A door and a lid on an outdoor control box are each held open by a stay: a flat steel link with a pivot at one end and a sliding point at the other. This part is the bearing at all four points.

- It fastens to the link, which is 6.35 mm thick and tapped M5.
- It runs in a round hole or a long slot, both 10.4 mm wide, in painted sheet of 1.2 to 2.3 mm.
- It must keep link and sheet together, yet turn and slide by hand without jamming.
- At the end of the slot it is the stop for the door: allow 500 N sideways.
- Nothing may catch on cables near it.
- 800 a year, rain and dust.

The screw must be fully tight while the sheet stays free, so the bush needs a neck longer than the sheet is thick. At 3 mm, it leaves 0.7 mm of play on the thickest sheet, less the paint. The neck is 10 mm across and runs with 0.4 mm in its hole or slot. On 1.2 mm sheet, 500 N presses with about 42 MPa.

A flange of 16.5 mm overlaps the slot by 3 mm each side and can't pull through. It is 3 mm thick, just enough to sink the head of an M5 countersunk screw, so the screw doesn't stand out. The flange's outer rim is rounded by 1 mm: a square corner there would stand at least 3 mm off the sheet, and could catch and cut a cable. A flat of 1.65 mm remains between the rounding and the countersink.

At 800 a year these come off a lathe in one go: drilled, countersunk and rounded from the flange's side, necked and parted off. Free-cutting steel breaks its chips well, and zinc plating keeps rust off.

The model, in FreeCAD:

```python
"""Stay bush."""

import FreeCAD as App
import Part
from FreeCAD import Vector

CLEAR = {3: 3.4, 4: 4.5, 5: 5.5, 6: 6.6, 8: 9, 10: 11}  # clearance holes by thread
BUSH_D = 10
BUSH_L = 3
BUSH_FLANGE_D = 16.5
BUSH_H = 6
BUSH_RIM_R = 1  # keeps the flange from catching on cables
SUNK_HEAD = 2.24

bush = Part.makeCylinder(BUSH_D / 2, BUSH_L)
flange = Part.makeCylinder(BUSH_FLANGE_D / 2, BUSH_H - BUSH_L, Vector(0, 0, BUSH_L))
outer_rim = [edge for edge in flange.Edges if edge.BoundBox.ZMin > BUSH_H - 0.01]
flange = flange.makeFillet(BUSH_RIM_R, outer_rim)
bush = bush.fuse(flange)

# 90 degree countersink: as deep as its radius
sink_r = SUNK_HEAD * 5 / 2
bush = bush.cut(Part.makeCylinder(CLEAR[5] / 2, BUSH_H))
bush = bush.cut(Part.makeCone(0, sink_r, sink_r, Vector(0, 0, BUSH_H - sink_r)))

result = bush.removeSplitter()
Part.show(result)
```
